- Outer cover of a wafer pod's door; it shuts in the latch. 30,000 a year.
- Datum: door's middle, seen from outside (right, up); depths behind the face.
- Housing opening: 354.6 x 297.6, full width within 108 up and down, full height within 138 each side, 344.6 x 289.6 at the corners. Its floor is 13 deep; a hump in the middle, 89 x 275 at its foot, rises to 5.5 deep.
- Housing bosses, 4 mm bores, tops 2.5 deep: (±57, ±143), (±163, ±134), (±170, ±32), (±109.5, ±49.5), (±109.5, ±121.5), (72, -16.5), (-72, 16.5).
- Rim windows 9 wide, starting 10.3 deep: (0, ±148.5), (±177, ±83), (±177, ±32).
- Port keys enter upright 5.5 x 16 slots at (±129, 0), turn 90° and pull the door out, 50 N in all.
- Port pins, 9 mm: (70, 105), (-70, -105). A housing collar of 14.1 bore, its top 10 deep, surrounds the first.
- Four latch tips, 36 long, swing at (±109.5, ±146.9). Their 3 mm trunnions, 4 long and centred 4.2 deep, need shutting in.
- Label 56 x 36 in the middle.
- Washed at 60 °C; water must drain.

The housing offers bores and windows but no threads, and the cover must take the keys' pull. I injection mould it in polycarbonate, which stands the wash and the bending of snap hooks.

Ten hooks catch in the rim windows. Even if the four nearest the keys took all 50 N, each would hold 12.5 N. A hook is 1.3 mm thick and 8 mm long to its barb, and bends about 0.6 mm going in: 1.5 x 1.3 x 0.6/8² = 1.8% strain, once. Six-sided posts, 4.2 mm over corners, crush into the 4 mm bores and take up the play.

The key slots widen toward the face as a lead-in. One pin socket is round and the other is a slot, so the pins' spacing may vary. The round one's wall, 13.7 mm across, enters the collar; the slotted one's does not, so the panel fits one way only.

Notches 36.6 mm wide let the latch tips swing, and lugs beside them hold the trunnions with 0.2 mm of play.

Half-round louvres 4.8 mm wide at 10 mm pitch leave gaps through which wash water drains.

The model, in CadQuery:

```python
"""Door panel. From the door's middle y is right and z up, seen from outside; x points outward, and the face lies at x = 166."""

import math
import cadquery as cq

DRAFT = 1
PLAY = 0.2    # running clearance a side
PRESS = 0.1   # interference of a pressed fit
PITCH = 10
FACE = 166
DOOR_W = 365
KEY_Y = 129
KEY_SLOT = (5.5, 16)
PIN_HOLE, PIN_D, PIN_DEPTH, PIN_SLOT = (70, 105), 9.3, 11.5, 11.3
RIB_T = 2
BARB = 0.7
DOOR_T = 2.5
DOOR_BACK = 150.5
FLOOR, LID = DOOR_BACK + DOOR_T, FACE - DOOR_T
PANEL = [(177, 108), (172, 113), (172, 144.5, 12), (142, 144.5), (138, 148.5)]
PANEL_GAPS, PANEL_GAP_Z = [(29, 44), (70.5, 15)], 145.3    # y and width of the bays between the ears at top and bottom
SIDE_GAPS, SIDE_GAP_Y = [(0, 52), (57.5, 39), (104, 30)], 174.8    # z and length of the bays between the ears at the sides
ARROW = [(139.5, 0), (127.5, 7.5), (127.5, 3.5), (110, 3.5)]    # z, half width
GUIDE_Y = 109.5
GUIDE_Z = (49.5, 121.5)
POST_D = 4
POSTS = [(72, -16.5), (-72, 16.5)] + [(a * y, b * z) for y, z in [(57, 143), (163, 134), (170, 32), *((GUIDE_Y, z) for z in GUIDE_Z)] for a in (1, -1) for b in (1, -1)]
HOOKS = [(0, s * PANEL[-1][1], s * 90) for s in (1, -1)] + [(s * PANEL[0][0], z, 90 - s * 90) for s in (1, -1) for z in (83, 32, -32, -83)]    # y, z, bearing
HOOK_W, HOOK_L, HOOK_T, HOOK_DRAFT, HOOK_WINDOW_Z, PANEL_GATES = 8, 8, 1.3, 3, 144, [(110, -78), (-110, 78)]
LOUVRE_Z, LOUVRE_W, GRILLE_SINK, GRILLE_SLOPE = 130, 4.8, 1.2, 60
GRILLE = [(-88, 20.5, 2.5), (88, 20.5, 2.5), (88, 69, 5), (57, 71.5, 30), (34, 87, 25), (34, 140, 7), (-88, 140, 7)]
SIDE_GRILLE = [(171.5, 140, 6), (142, 140, 6), (146.5, 90, 100)]
VENTS = [[(-83, 40), (-33, 40), (-33, 135.5, 3), (-79.5, 135.5, 3), (-79.5, 62)],
         [(-23.5, 23.2, 1), (23.5, 23.2, 1), (23.5, 135.5, 3), (-23.5, 135.5, 3)],
         [(32, 30), (82, 30), (77, 65.5, 3), (53, 68.5, 28), (35, 80), (32, 80)]]
SIDE_VENT = [(151, 30), (167, 30), (167, 130), (146, 130), (151, 100)]
LABEL = (56, 36)
LABEL_SINK = 0.6
TIP_Y = GUIDE_Y
TIP_Z = 146.9
TIP_W = 36
TRUNNION_D = 3
TRUNNION_L = 4


def section(x):
    """A workplane across the door's thickness, with local axes y and z."""
    return cq.Workplane("YZ", origin=(x, 0, 0))


def outline(corners, grow=0):
    """A wire through corners (u, v) or (u, v, radius), grown all round."""
    turn = sum(a[0] * b[1] - a[1] * b[0] for a, b in zip(corners, corners[1:] + corners[:1]))
    points = [cq.Vector(*c[:2]) for c in corners[::1 if turn > 0 else -1]]
    face = cq.Face.makeFromWires(cq.Wire.makePolygon(points, close=True))
    for corner in (c for c in corners if len(c) == 3):
        point = cq.Vector(*corner[:2])
        vertex = min(face.Vertices(), key=lambda v: (v.Center() - point).Length)
        face = face.fillet2D(corner[2], [vertex])
    wire = face.outerWire()
    return wire.offset2D(grow, "intersection")[0] if grow else wire


def both_sides(corners):
    """Corners of a half outline, followed by their mirror images in the first axis."""
    return corners + [(c[0], -c[1], *c[2:]) for c in corners[::-1]]


def drafted(draw, start, end, taper):
    """Solids from x = start to x = end over the (y, z) wires of draw(grow), narrowing by the taper."""
    shrink = abs(end - start) * math.tan(math.radians(taper))
    near = [w.moved(section(start).plane.location) for w in draw(0)]
    far = [w.moved(section(end).plane.location) for w in draw(-shrink)]
    return cq.Workplane(obj=cq.Compound.makeCompound([cq.Solid.makeLoft([a, b]) for a, b in zip(near, far)]))


def blade(corners, root, draft=DRAFT):
    """A rib with that outline, root thick at its lowest corner and thinner above."""
    wire, foot = outline(corners), min(c[1] for c in corners)
    flanks = [
        wire.rotate(cq.Vector(0, foot, 0), cq.Vector(1, foot, 0), -s * draft).translate(cq.Vector(0, 0, s * root / 2))
        for s in (1, -1)
    ]
    return cq.Solid.makeLoft(flanks, True)


def panel_outline():
    return outline(both_sides(PANEL + [(-c[0], *c[1:]) for c in PANEL[::-1]]))


def rim_places(places=HOOKS):
    """At each place (y, z, bearing) under the panel, y points into the door and x out through its rim."""
    return [
        cq.Location(cq.Vector(LID, y, z))
        * cq.Location(cq.Vector(0, 0, 0), cq.Vector(1, 0, 0), bearing)
        * cq.Location(cq.Vector(0, 0, 0), cq.Vector(0, 0, 1), 90)
        for y, z, bearing in places
    ]


def grilles():
    """The room that the grilles take out of the panel: sunk fields with windows, which half-round louvres cross."""
    def pairs(shapes):
        return [[(s * c[0], s * c[1], *c[2:]) for c in corners] for corners in shapes for s in (1, -1)]

    fields = pairs([GRILLE, both_sides(SIDE_GRILLE)])
    windows = pairs(VENTS + [SIDE_VENT, [(y, -z) for y, z in SIDE_VENT]])
    room = drafted(lambda grow: [outline(c, grow) for c in fields], FACE, FACE - GRILLE_SINK, GRILLE_SLOPE)
    room = room.union(drafted(lambda grow: [outline(c, grow) for c in windows], FACE - GRILLE_SINK, LID, 3))
    louvres = (
        cq.Workplane("XZ", origin=(LID - 0.1, 0, 0))
        .rarray(1, PITCH, 1, 2 * LOUVRE_Z // PITCH + 1)
        .circle(LOUVRE_W / 2)
        .extrude(DOOR_W, both=True)
    )
    # Pads stay under the posts that stand in the side fields
    side_posts = [(y, z) for y, z in POSTS if abs(y) > KEY_Y]
    pads = drafted(
        lambda grow: cq.Workplane().pushPoints(side_posts).circle(POST_D / 2 + 1.5 + grow).vals(),
        FACE, LID, -10,
    )
    return room.cut(louvres).cut(pads)


def panel_openings():
    """Hook windows, key slots and the registration sockets, all open to the face."""
    windows = drafted(
        lambda grow: cq.Workplane().rarray(1, 2 * HOOK_WINDOW_Z, 1, 2).rect(HOOK_W + 2 * grow, 3.5 + 2 * grow).vals(),
        FACE, LID, 22,
    )
    width, height = KEY_SLOT
    slots = [
        [(s * KEY_Y + a * width / 2, b * height / 2, 1) for a, b in ((-1, -1), (1, -1), (1, 1), (-1, 1))]
        for s in (1, -1)
    ]
    keys = drafted(lambda grow: [outline(c, grow) for c in slots], LID, FACE, -15)
    sockets = drafted(pin_seats, FACE - PIN_DEPTH, FACE, -0.6)
    mouths = drafted(lambda grow: pin_seats(1.5 + grow), FACE, FACE - 1.5, 45)
    return windows.union(keys).union(sockets).union(mouths)


def pin_seats(grow):
    """A hole and a slot for the port's registration pins."""
    angle = math.degrees(math.atan2(PIN_HOLE[1], PIN_HOLE[0]))
    hole = cq.Workplane().pushPoints([PIN_HOLE]).circle(PIN_D / 2 + grow)
    slot = (
        cq.Workplane()
        .pushPoints([(-PIN_HOLE[0], -PIN_HOLE[1])])
        .slot2D(PIN_SLOT + 2 * grow, PIN_D + 2 * grow, angle)
    )
    return hole.vals() + slot.vals()


def make_door_panel():
    panel = section(LID).add(panel_outline().moved(section(LID).plane.location)).toPending().extrude(DOOR_T)
    for y, width in PANEL_GAPS + [(TIP_Y, TIP_W + 0.6)]:
        panel = panel.cut(
            section(LID)
            .rarray(2 * y, 2 * PANEL_GAP_Z + 10, 2, 2)
            .rect(width, 10)
            .extrude(DOOR_T)
            .edges("|X")
            .fillet(0.5 if y == TIP_Y else 3)
        )
    for z, length in SIDE_GAPS:
        panel = panel.cut(
            section(LID)
            .rarray(2 * SIDE_GAP_Y + 10, 2 * z or 1, 2, 2 if z else 1)
            .rect(10, length)
            .extrude(DOOR_T)
            .edges("|X")
            .fillet(3)
        )

    # Lugs shut the tips' trunnions in
    lugs = [
        (a * TIP_Y + b * (TIP_W + TRUNNION_L) / 2, c * (TIP_Z - (TRUNNION_D + RIB_T) / 2 - PLAY))
        for a in (1, -1) for b in (1, -1) for c in (1, -1)
    ]
    panel = panel.union(section(LID).pushPoints(lugs).rect(3, RIB_T).extrude(PLAY - TRUNNION_D))
    panel = panel.union(drafted(lambda grow: pin_seats(2.2 + grow), LID, FLOOR + PLAY, DRAFT))

    # Six-sided posts, whose corners crush in the housing's bosses
    panel = panel.union(
        section(LID)
        .pushPoints(POSTS)
        .polygon(6, POST_D + 2 * PRESS)
        .extrude(-6)
        .faces("<X")
        .edges()
        .chamfer(0.4)
    )
    hook = blade([(0, 0), (0.08, HOOK_L), (BARB, HOOK_L), (BARB, HOOK_L + 0.5), (-0.1, HOOK_L + 2.2), (0.15 - HOOK_T, HOOK_L + 2.2), (-HOOK_T, 0)], HOOK_W, HOOK_DRAFT)
    panel = panel.union(cq.Workplane(obj=cq.Compound.makeCompound([hook.moved(place) for place in rim_places()])))

    # Shallow recesses: label, rings round the keys, and dimples at posts and gates
    panel = (
        panel
        .cut(section(FACE).rect(LABEL[0] + 10, LABEL[1] + 2.5).extrude(-LABEL_SINK).edges("|X").fillet(4))
        .cut(section(FACE).pushPoints([(KEY_Y, 0), (-KEY_Y, 0)]).circle(13).circle(11.5).extrude(-LABEL_SINK))
        .cut(section(FACE).pushPoints(POSTS).circle(POST_D / 2 + 0.5).extrude(-LABEL_SINK))
        .cut(section(FACE).pushPoints(PANEL_GATES).circle(6).circle(2).extrude(-LABEL_SINK))
    )

    # Two arrows point up
    arrow = [(y, z) for z, y in both_sides(ARROW)[:-1]]
    for y in (GUIDE_Y, -GUIDE_Y):
        panel = panel.cut(cq.Workplane("YZ", origin=(FACE, y, 0)).polyline(arrow).close().extrude(-LABEL_SINK / 2))
    return panel.cut(grilles()).cut(panel_openings())


result = make_door_panel()
```
